The wrist body of a 20 kg robot houses the last motor and swings in the forearm's fork. Datum: x along the tool axis, y along the swing axis.

- Fork: 84 mm wide, closed 107 mm behind the swing axis; swing ±140°
- Reducer at the front: face x 42, pilot 68, eight M4 at radius 38.5, 22° to each side of the y and z axes
- Motor, 54 mm square, inserted with the reducer, from x 38 back to −78
- Driving gear: face y 38.5, pilot 22, eight M6 and two 6 mm dowels on a 36 mm circle; 130 N·m peak
- Pivot on the other side: 40 mm, floor y −37.5, four M4 on a 31 mm circle
- Scale for mastering the swing, on the nose of the fork's cheek at the driving gear; a mark on the body's underside meets it when the tool axis is square to the forearm
- The motor's leads leave through the pivot while the motor slides in
- Low mass; greasy surroundings
- 1,500 per year

The motor goes in from the front, so the body is a box open at its mouth. At 1,500 a year a permanent mould pays, and a drafted core draws straight out along x. I choose A356 for low mass.

The outside is 81.6 x 92 mm, which leaves 1.2 mm to each fork cheek. The back ends 95 mm behind the swing axis. Its corners sweep a radius of about 103 mm and pass the fork's end at 107.

Screws for the driving gear need more depth than the wall beside the motor gives. Two ribs lie along the motor's cut corners and leave 10 to 11 mm for the M6 threads. Eight M6 at 10 kN hold 80 kN × 0.15 × 0.018 = 216 N·m by friction, above the 130 N·m peak.

A groove from the mouth to the pivot lets the leads travel as the motor slides in. Gear pilot and pivot seat are bored in line from one side.

The part in CadQuery (millimetres):

```python
"""Wrist body."""

from math import cos, radians, sin, tan
import cadquery as cq

STOCK = 2.5  # on the faces of castings that are machined
PLAY = 0.03  # added to the diameter of the pivot's seat
LEAD = 0.6  # lead-in chamfer
DRILL_POINT, TWIST_POINT = 140, 118  # carbide and high-speed steel drills
PITCH = {3: 0.5, 4: 0.7, 5: 0.8, 6: 1, 8: 1.25, 10: 1.5, 12: 1.75, 16: 2}


def side(y):
    """The plane at y; sketches on it read (x, z), and extrude toward -y."""
    return cq.Workplane("XZ", origin=(0, y, 0))


def front(x):
    """The plane at x; sketches on it read (y, z)."""
    return cq.Workplane("YZ", origin=(x, 0, 0))


def polar(radius, angle):
    return radius * cos(radians(angle)), radius * sin(radians(angle))


def circle_of(radius, count, first=0):
    return [polar(radius, first + 360 * k / count) for k in range(count)]


def four(u, v, radius, grow=0, centre=(0, 0)):
    """The corners (u, v, radius) of a rounded rectangle, grown on all sides."""
    return [
        (centre[0] + a * (u + grow), centre[1] + b * (v + grow), radius + grow)
        for a, b in ((1, -1), (1, 1), (-1, 1), (-1, -1))
    ]


def outline(x, corners):
    """The wire at x round an anticlockwise polygon with corners (y, z, radius)."""
    arcs = []
    for a, b, c in zip(corners[-1:] + corners[:-1], corners, corners[1:] + corners[:1]):
        corner = cq.Vector(b[0], b[1])
        back = (cq.Vector(a[0], a[1]) - corner).normalized()
        ahead = (cq.Vector(c[0], c[1]) - corner).normalized()
        reach = b[2] / tan(back.getAngle(ahead) / 2)
        start, end = corner + back * reach, corner + ahead * reach
        arcs.append(((start.x, start.y), (end.x, end.y)))
    path = front(x).moveTo(*arcs[-1][1])
    for start, end in arcs:
        path = path.lineTo(*start).tangentArcPoint(end, relative=False)
    return path.close().val()


def slab(*levels):
    """A drafted body. levels: (x, corners of the outline there)."""
    return cq.Workplane(obj=cq.Solid.makeLoft([outline(x, corners) for x, corners in levels], True))


PIPE_BEARING = (40, 52, 7)
WRIST_BACK, WRIST_FACE, TRUNNION_FACE, WHEEL_FACE, WHEEL_WALL = -95, 42, 37.5, 38.5, 12
TRUNNION_SCREWS = circle_of(15.5, 4, 45)
TRUNNION_BORE = 22
J5_WHEEL_HUB = 46
J5_WHEEL_PILOT = 22
J5_WHEEL_CIRCLE = circle_of(18, 10)
J5_WHEEL_DOWELS = J5_WHEEL_CIRCLE[::5]
J5_WHEEL_SCREWS = [point for point in J5_WHEEL_CIRCLE if point not in J5_WHEEL_DOWELS]
J6_CASE_SCREWS = [polar(38.5, quarter + step) for quarter in (0, 90, 180, 270) for step in (-22, 22)]
J6_PILOT = 68


def wrist_outside():
    return (
        slab((WRIST_BACK, four(40.8, 46, 9, -2.5)), (WRIST_FACE + 2, four(40.8, 46, 9)))
        .faces("<X").edges().fillet(4)
    )


def ribbed(grow):
    """The corners of the room between the ribs; each rib lies along a cut corner of the motor, and ends behind its flange"""
    rise = grow * tan(radians(22.5))
    half = [
        (31 + grow, 9 + rise, 6 + grow),
        (26.5 + grow, 13.5 + rise, 2 - grow),
        (26.5 + grow, 32 + grow, 7 + grow),
        (-31 - grow, 32 + grow, 7 + grow),
    ]
    return half + [(y, -z, r) for y, z, r in half[::-1]]


def wrist_room():
    """With a groove from the mouth to the trunnion, in which the motor's leads travel, and two ribs that give the J5 wheel's screws 10 to 11 of thread"""
    ribs_end = 24
    room = slab((WRIST_BACK + 8, ribbed(-2.6)), (ribs_end, ribbed(-0.4))).faces("<X").edges().fillet(3)
    mouth = slab((ribs_end, four(31, 32, 7, -0.4)), (WRIST_FACE + 2, four(31, 32, 7)))
    groove = slab((-4, four(5, 5.5, 3, -0.9, (-30, 0))), (WRIST_FACE + 2, four(5, 5.5, 3, 0, (-30, 0))))
    return room.union(mouth).union(groove)


wrist = wrist_outside().cut(wrist_room())

# joint of the reducer
wrist = wrist.cut(cq.Workplane("XY").box(2, 84, 94).translate((WRIST_FACE + 1, 0, 0)), clean=False)

# pilot for the reducer
reducer_pilot = (
    cq.Workplane("XY")
    .polyline([
        (WRIST_FACE - 4.5, 0),
        (WRIST_FACE - 4.5, J6_PILOT / 2),
        (WRIST_FACE - 0.4, J6_PILOT / 2),
        (WRIST_FACE, J6_PILOT / 2 + 0.4),
        (WRIST_FACE, 0),
    ])
    .close()
    .revolve(360, (0, 0), (1, 0))
)
wrist = wrist.cut(reducer_pilot, clean=False)

# its screws
drill, full = 4 - PITCH[4], 11 + 2 * PITCH[4]
tip = full + drill / 2 / tan(radians(DRILL_POINT / 2))
tapped_hole = (
    cq.Workplane("XY")
    .polyline([
        (WRIST_FACE - tip, 0),
        (WRIST_FACE - full, drill / 2),
        (WRIST_FACE - 11, drill / 2),
        (WRIST_FACE - 11, 2),
        (WRIST_FACE, 2),
        (WRIST_FACE, 0),
    ])
    .close()
    .revolve(360, (0, 0), (1, 0))
)
for y, z in J6_CASE_SCREWS:
    wrist = wrist.cut(tapped_hole.translate((0, y, z)), clean=False)

# seat of the J5 wheel
wrist = wrist.cut(side(WHEEL_FACE).circle((J5_WHEEL_HUB + 2) / 2).extrude(-STOCK), clean=False)

# pilot of the J5 wheel; its lead-in is cut while the bore is 0.4 under size
pilot_lead = LEAD - 0.4 / 2
wheel_pilot = (
    cq.Workplane("XY")
    .polyline([
        (0, WHEEL_FACE - WHEEL_WALL),
        (J5_WHEEL_PILOT / 2, WHEEL_FACE - WHEEL_WALL),
        (J5_WHEEL_PILOT / 2, WHEEL_FACE - pilot_lead),
        (J5_WHEEL_PILOT / 2 + pilot_lead, WHEEL_FACE),
        (0, WHEEL_FACE),
    ])
    .close()
    .revolve(360, (0, 0), (0, 1))
)
wrist = wrist.cut(wheel_pilot, clean=False)

# its screws and dowels
wrist = wrist.cut(side(WHEEL_FACE).pushPoints(J5_WHEEL_SCREWS).circle(3).extrude(13.5), clean=False)
wrist = wrist.cut(side(WHEEL_FACE).pushPoints(J5_WHEEL_DOWELS).circle(3).extrude(10), clean=False)

# seat of the trunnion, way for the wires, and its screws
wrist = wrist.cut(side(-TRUNNION_FACE).circle((PIPE_BEARING[0] + PLAY) / 2).extrude(3.5), clean=False)
wrist = wrist.cut(side(-TRUNNION_FACE).circle((TRUNNION_BORE + 0.5) / 2).extrude(-9), clean=False)
wrist = wrist.cut(side(-TRUNNION_FACE).pushPoints(TRUNNION_SCREWS).circle(2).extrude(-9), clean=False)

# A mastering mark, beside the scale on the gear cheek. Lined up with its mate across the joint,
# it sets the axis within a motor turn; the encoder gives the rest
witness = (
    cq.Workplane("XZ")
    .polyline([(0, 0), (1, 0), (1, 1), (0, 1 + 1 / tan(radians(TWIST_POINT / 2)))])
    .close()
    .revolve(360, (0, 0), (0, 1))
    .translate((0, 30, -45.4))
)
wrist = wrist.cut(witness, clean=False)

result = wrist
```
